Each track wheel of a slope mower turns on two ball bearings about a fixed axle, which is bolted between the two skirts of a steel beam. At each end something must fill the room between bearing and skirt. Distances are from the wheel's middle.

- Bearing: inner ring 20 mm bore, 28.6 mm outside, its outer face at 62 mm. It must keep 0.1 mm of end float.
- Axle: 19.98 mm at this end, with its end face at 67.7 mm, tapped M10.
- Skirt: inner face at 68 mm, with an 11 mm bolt hole. The bolt draws it against the axle's end.
- Side load on a 45 degree slope: 334 N a wheel, from bearing to skirt.
- The piece must not fall off while wheels are fitted into the beam.
- Mud and water; 6,000 a year.

A plain ring does the job. It runs from 62.1 to 67.7 mm, so it is 5.6 mm long: it leaves the bearing its float and ends flush with the axle. The bolt then clamps the skirt on axle and ring together.

The bore is 19.93 mm, 0.05 mm under the axle. Pressed on, the ring stays put while the wheel is handled, and it holds the bearing on the axle.

Outside it measures 25 mm. That touches only the inner ring and stays clear of the turning parts. It also widens the seat against the skirt from 20 to 25 mm. The side load of 334 N is slight for such a face.

At 6,000 a year the time on the lathe counts. Free-cutting bright bar is already 25 mm thick, so each ring is only bored, chamfered 0.5 mm and parted off. Zinc keeps the rust away.

CAD program (FreeCAD, mm):

```python
"""Wheel spacer. z = 0 is its face toward the bearing, 62.1 mm from the wheel's middle; z points to the skirt."""

import FreeCAD as App
import Part
from FreeCAD import Vector

HUB_L = 124
BEARING_BORE = 20
AXLE_D = 25
SPACER_BORE = BEARING_BORE - 0.07
BEARING_FLOAT, AXLE_PLAY = 0.1, 0.3  # at each side of an inner ring, and at each end of an axle
LEAD = 0.5
BEAM_W = 144
BEAM_T = 4
BEAM_INSIDE = BEAM_W - 2 * BEAM_T
AXLE_L = BEAM_INSIDE - 2 * AXLE_PLAY
SPACER_L = (AXLE_L - HUB_L) / 2 - BEARING_FLOAT


def bush(d, bore, length, lead=LEAD):
    """A turned bush that stands on z = 0."""
    part = Part.makeCylinder(d / 2, length).cut(Part.makeCylinder(bore / 2, length))
    ends = [e for e in part.Edges if isinstance(e.Curve, Part.Circle)]
    return part.makeChamfer(lead, ends)


def make_wheel_spacer():
    return bush(AXLE_D, SPACER_BORE, SPACER_L)


result = make_wheel_spacer()
Part.show(result)
```
